Design the white cover that closes the top deck of a training drone and carries a removable cap over the avionics. It is handled daily and flown outdoors; 100 a year.

Datum: centre of the deck plate's upper face, in mm.
- The plate is 1.5 thick. Its edge has four lobes of radius 33.5 about (±55, ±55), with waists at x ±86.5 and y ±84.5. The cover must hide this edge.
- M3 threads lie under the plate at (±42, ±76.5), reached from above.
- Bolt heads 1.7 high stand on the plate near its edge.
- Avionics up to 29 high fill x ±40, y -8 to 26; x ±23, y -51 to 51; and x ±14, y -56 to -30.
- The cap's foot is 88 x 120 outside with a 1.2 wall. It takes 2.2 tapping screws from below at (±36, ±52) and needs locating sideways.
- The cover carries only itself and the cap.

With so little load, the shell can be a dish 6 mm high with a 1.2 mm wall. It is printed in white PA12, since a mould for this outline wouldn't pay at 100 a year.

It follows the plate's outline with 0.3 mm of play. The skirt ends 0.75 mm below the plate, so no metal edge shows. The roof's underside is 2.55 mm above the plate and clears the 1.7 mm bolt heads. The outer edge is rounded to 3.5 mm for handling.

Four 9 mm bosses stand on the plate over its threads. The screw heads sink 2.25 mm into them and clamp 1.5 mm of nylon, so the thin roof isn't bent.

An opening of 82 x 114 mm lets the avionics rise into the cap. Its 28 mm corners leave material for the cap's screws. Two lips, 56 mm long and 1.5 high, fit inside the cap's walls with 0.3 mm of play and locate it sideways.

The part in build123d (millimetres):

```python
"""Upper shell. Top face on z = 0."""

import math
from build123d import *

UP = (Align.CENTER, Align.CENTER, Align.MIN)
DOWN = (Align.CENTER, Align.CENTER, Align.MAX)
FLIP = Rot(180, 0, 0)
M3_CLEAR, M3_HEAD_ROOM = 3.4, 6.4
TAPPING_CLEAR = 2.5
PRINT_PLAY = 0.3
MID_Z = 221.5
PLATE_GAP, PLATE_T = 28.5, 1.5
UPPER_Z = MID_Z + PLATE_GAP / 2
DECK_Z = UPPER_Z + PLATE_T
BODY_W, LOBE_R = 180, 35  # as long as it is wide
NOSE_SAG, SIDE_SAG = 4, 2  # waist between the corner lobes
SHELL_WALL, SHELL_EDGE_R, SHELL_LIP = 1.2, 3.5, 0.75
UPPER_SHELL_H = 6
SHELL_TOP = UPPER_Z - SHELL_LIP + UPPER_SHELL_H
SHELL_BOSS_D, SHELL_SEAT = 9, 1.5
POST_X = 42
POST_Y = 76.5
CAP_W = 88
CAP_WALL = 1.2
CAP_SCREWS = (72, 104)
DECK_OPENING = (82, 114, 28)


def polar(radius, degrees):
    return radius * math.cos(math.radians(degrees)), radius * math.sin(math.radians(degrees))


def corners(width, length, y=0):
    return [(sx * width / 2, y + sy * length / 2) for sx, sy in ((-1, -1), (1, -1), (1, 1), (-1, 1))]


POSTS = corners(2 * POST_X, 2 * POST_Y)


def body_outline(inset):
    """Four round lobes over the arms, joined by shallow hollow arcs."""
    c, r = BODY_W / 2 - LOBE_R, LOBE_R - inset
    nose, side = (math.degrees(2 * math.atan(sag / c)) for sag in (NOSE_SAG, SIDE_SAG))
    on_lobe = lambda a: Vector(c, c) + Vector(*polar(r, a))
    a, b = on_lobe(-side), on_lobe(90 + nose)
    with BuildSketch() as outline:
        with BuildLine():
            for sx, sy in ((1, 1), (-1, 1), (-1, -1), (1, -1)):
                ThreePointArc(*[(sx * p.X, sy * p.Y) for p in (a, on_lobe(45), b)])
            for s in (-1, 1):
                ThreePointArc((s * a.X, a.Y), (s * (BODY_W / 2 - SIDE_SAG - inset), 0), (s * a.X, -a.Y))
                ThreePointArc((b.X, s * b.Y), (0, s * (BODY_W / 2 - NOSE_SAG - inset)), (-b.X, s * b.Y))
        make_face()
    return outline.sketch


def shell_dish(height):
    """A shallow dish that wraps a plate's edge: outer face on z = 0, open upward."""
    with BuildPart() as room:
        extrude(Pos(0, 0, SHELL_WALL) * body_outline(SHELL_WALL), amount=height, dir=(0, 0, 1))
        fillet(room.edges().group_by(Axis.Z)[0], SHELL_EDGE_R - SHELL_WALL)
    with BuildPart() as dish:
        extrude(body_outline(0), amount=height, dir=(0, 0, 1))
        fillet(dish.edges().group_by(Axis.Z)[0], SHELL_EDGE_R)
        add(room.part, mode=Mode.SUBTRACT)
        with Locations(*POSTS):
            Cylinder(SHELL_BOSS_D / 2, height - SHELL_LIP - PLATE_T, align=UP)
            Cylinder(M3_CLEAR / 2, height, align=UP, mode=Mode.SUBTRACT)
    return dish.part


with BuildPart() as shell:
    add(FLIP * shell_dish(UPPER_SHELL_H))
    with Locations(*POSTS):
        Cylinder(M3_HEAD_ROOM / 2, SHELL_TOP - DECK_Z - SHELL_SEAT, align=DOWN, mode=Mode.SUBTRACT)
    with BuildSketch():  # lips that locate the cap
        with GridLocations(CAP_W - 2 * (CAP_WALL + PRINT_PLAY) - 1.2, 1, 2, 1):
            Rectangle(1.2, 56)
    extrude(amount=1.5)
    with BuildSketch():
        RectangleRounded(*DECK_OPENING)
        with Locations(*corners(*CAP_SCREWS)):
            Circle(TAPPING_CLEAR / 2)
    extrude(amount=-SHELL_WALL, mode=Mode.SUBTRACT)

result = shell.part
```
